The nose of our unmanned aeroplane hangs from its wing box, and the foremost payload bay needs stiffening in each side wall. Design that piece.

Take x forward from the wing's leading edge, and z from the ground. Two upright frames, 6 thick, are centred at x = 600 and 935. Each has a slot of 6.2 x 20.2 for this piece, 189 from the aircraft's middle: at z = 604 in the rear frame and z = 505 in the front one. A sill lies above, its underside at z = 638.5 by the rear frame and falling 4° forward. The pod's wall curves in below, at about z = 467 by the front frame. Payload boxes need everything within 171 of the middle, and cables run at 200. Ahead of x = 800 the cables come in from the nose, and cross the plane of this piece near x = 810, at about z = 557.

At 3.8 g the front frame pulls down with 250 N on each side. Both sides take the same piece: 120 a year.

A full side panel would carry the shear, but most of it would be idle weight. A single diagonal does the work. I run it from the top of the rear frame to the bottom of the front one, so that in flight the nose's weight stretches it.

It drops roughly 137 over 329, about 22.5°, so 250 N becomes some 650 N along it. A strip 22 wide and 6 thick takes that at about 5 MPa. That is low for birch plywood, which the laser cuts to shape and which glues well to its neighbours.

The ends matter more than the strip. Each has a 20 mm tab through the full thickness of its frame, which sets its place during bonding. A gusset at the top spreads 120 along the sill and 55 down the rear frame; another at the bottom runs 110 back from the front frame. They give the glue length. The lower edge is trimmed to the pod's wall. At 6 thick, the piece leaves 15 to the payload's room.

CAD program (FreeCAD, mm):

```python
"""Front brace, drawn flat: x is the brief's x, y is the brief's z, and z = 0 is the middle of the thickness, 189 from the aircraft's middle."""

import math
import FreeCAD as App
import Part
from FreeCAD import Vector

DRAFT = 1.5  # of half shells, from their seam
PLY_THICK = 6
POD_WALL = 1.5
NOSE_X = 1340
POD_END = -694
POD_ROWS = [
    (NOSE_X, 0, 540, 540, 540, 2, 2), (1310, 66, 468, 632, 540, 2.1, 2.2), (1220, 130, 420, 726, 545, 2.3, 2.7),
    (1070, 180, 401, 790, 556, 2.7, 3.4), (880, 207, 396, 823, 570, 3.1, 4), (600, 215, 395, 830, 580, 3.3, 4.5),
    (200, 215, 393, 806, 585, 3.8, 4.5), (-250, 215, 390, 786, 585, 4.2, 4.5), (POD_END, 212, 396, 748, 585, 4.2, 4.5),
]
SILL_X = 168
SILL_Z = 675
SILL_SLOPE = 4
FRONT_FRAME_X = 935
BAY_FRAMES_X = (600, 265)
MAIN_FRAME_X = -70
BAY = FRONT_FRAME_X - BAY_FRAMES_X[0]
BRACE_Y, BRACE_W, BRACE_TAB, BRACE_LOW_Z = 189, 22, 20, 505


def cos(a):
    return math.cos(math.radians(a))


def tan(a):
    return math.tan(math.radians(a))


def plate(*points):
    """A flat piece with these corners."""
    corners = [Vector(x, y, 0) for x, y in points]
    return Part.Face(Part.makePolygon(corners + corners[:1])).extrude(Vector(0, 0, PLY_THICK))


def station(rows, u):
    """The row at u, the root of the distance from the tip, on a fair curve through the rows."""
    us = [math.sqrt(abs(r[0] - rows[0][0])) for r in rows]
    k = min(sum(u >= v for v in us) - 1, len(us) - 2)
    h = us[k + 1] - us[k]
    t, row = (u - us[k]) / h, [rows[0][0] + math.copysign(u * u, rows[1][0] - rows[0][0])]
    for c in range(1, 7):
        rates = [(b[c] - a[c]) / (v - w) for a, b, w, v in zip(rows, rows[1:], us, us[1:])]
        m = [rates[0], *(2 * p * q / (p + q) if p * q > 0 else 0 for p, q in zip(rates, rates[1:])), rates[-1]]
        row.append((1 + 2 * t) * (1 - t) ** 2 * rows[k][c] + t * (1 - t) ** 2 * h * m[k] + t * t * (3 - 2 * t) * rows[k + 1][c] + t * t * (t - 1) * h * m[k + 1])
    return row


def skin_point(rows, u, t):
    """The point at u along a body and at t round the lower quarter of its section, from the widest line."""
    x, half, z0, z1, mid, above, below = station(rows, u)
    handle = (0.5 ** (1 / below) - 0.5) / 0.375
    wide, tall = (1 - (1 - s) ** 3 - 3 * s * (1 - s) ** 2 * (1 - handle) for s in (1 - t, t))
    return Vector(x, half * wide, mid + (z0 - mid + half * wide * tan(DRAFT)) * tall)


def room_point(rows, u, t, inset):
    """The skin point moved inwards, square to the skin."""
    p = skin_point(rows, u, t)
    along = skin_point(rows, u + 1e-3, t) - p
    around = skin_point(rows, u, t + 1e-6) - skin_point(rows, u, t - 1e-6) if t < 1 else Vector(0, -1, 0)
    normal = along.cross(around)
    normal.normalize()
    return p + normal * inset


def cubic(a, b, c, d, t):
    """The point at t on the cubic through four evenly spaced points."""
    return (a * ((1 - 3 * t) * (2 - 3 * t) * (1 - t) / 2) + b * (9 * t * (2 - 3 * t) * (1 - t) / 2)
            + c * (9 * t * (3 * t - 1) * (1 - t) / 2) + d * (t * (3 * t - 1) * (3 * t - 2) / 2))


def room_edge(rows, inset, y, k, start=0.0):
    """The lower edge of the room at y from the middle, between rows k and k + 1, drawn flat."""
    a, b = (math.sqrt(abs(r[0] - rows[0][0])) for r in rows[k:k + 2])
    net = [[room_point(rows, a + (b - a) * i / 3, j / 3, inset) for i in range(4)] for j in range(4)]
    points = []
    for i in range(21):
        s = start + (1 - start) * i / 20
        rib = [cubic(*column, s) for column in net]
        low, high = 0.0, 1.0
        for _ in range(50):
            t = (low + high) / 2
            if cubic(*rib, t).y > y:
                low = t
            else:
                high = t
        p = cubic(*rib, low)
        points.append(Vector(p.x, p.z, 0))
    curve = Part.BSplineCurve()
    curve.interpolate(points)
    return curve.toShape(), points[0], points[-1]


def under_sill(x):
    return SILL_Z - (x - SILL_X) * tan(SILL_SLOPE) - (PLY_THICK + 0.05) / cos(SILL_SLOPE)


def brace_tab_z(x):
    return round(under_sill(x)) - 35


k = 2

frames = MAIN_FRAME_X + k * BAY, MAIN_FRAME_X + (k + 1) * BAY
aft, fore = frames[0] + PLY_THICK / 2 + 0.05, frames[1] - PLY_THICK / 2 - 0.05

# the room in the pod, at the outer face of the brace
outer_y = BRACE_Y + PLY_THICK / 2
front_edge, front_end, _ = room_edge(POD_ROWS, POD_WALL + 0.05, outer_y, 3, 0.6)
rear_edge, _, rear_end = room_edge(POD_ROWS, POD_WALL + 0.05, outer_y, 4)
rim = Part.makePolygon([rear_end, Vector(rear_end.x, 700, 0), Vector(front_end.x, 700, 0), front_end])
side = Part.Face(Part.Wire([front_edge, rear_edge, *rim.Edges]))

top = under_sill(aft)
low = min(v.Y for v in side.common(Part.makeLine(Vector(fore, 0, 0), Vector(fore, 650, 0))).Vertexes)

# strip between the two ends
a, b = Vector(aft, top - 15, 0), Vector(fore, low + 20, 0)
along = b - a
along.normalize()
across = Vector(-along.y, along.x, 0) * (BRACE_W / 2)
strip = plate(*((p.x, p.y) for p in (a + across, a - across, b - across, b + across)))

aft_end = plate((aft, top), (aft, top - 55), (aft + 120, top - 16), (aft + 120, top))
fore_end = plate((fore, low - 20), (fore, BRACE_LOW_Z + 15), (fore - 110, low + 5), (fore - 110, low - 20))
brace = strip.multiFuse([aft_end, fore_end]).removeSplitter()
brace = brace.common(plate((aft, top), (aft, 0), (fore, 0), (fore, under_sill(fore))))
brace = brace.common(side.extrude(Vector(0, 0, PLY_THICK)))

tabs = []
for x, z, inward in ((frames[0], brace_tab_z(frames[0]), 1), (frames[1], BRACE_LOW_Z, -1)):
    x0 = min(x - inward * PLY_THICK / 2, x + inward * PLY_THICK)
    tabs.append(Part.makeBox(PLY_THICK * 1.5, BRACE_TAB, PLY_THICK, Vector(x0, z - BRACE_TAB / 2, 0)))

result = brace.multiFuse(tabs).removeSplitter().translated(Vector(0, 0, -PLY_THICK / 2))
Part.show(result)
```
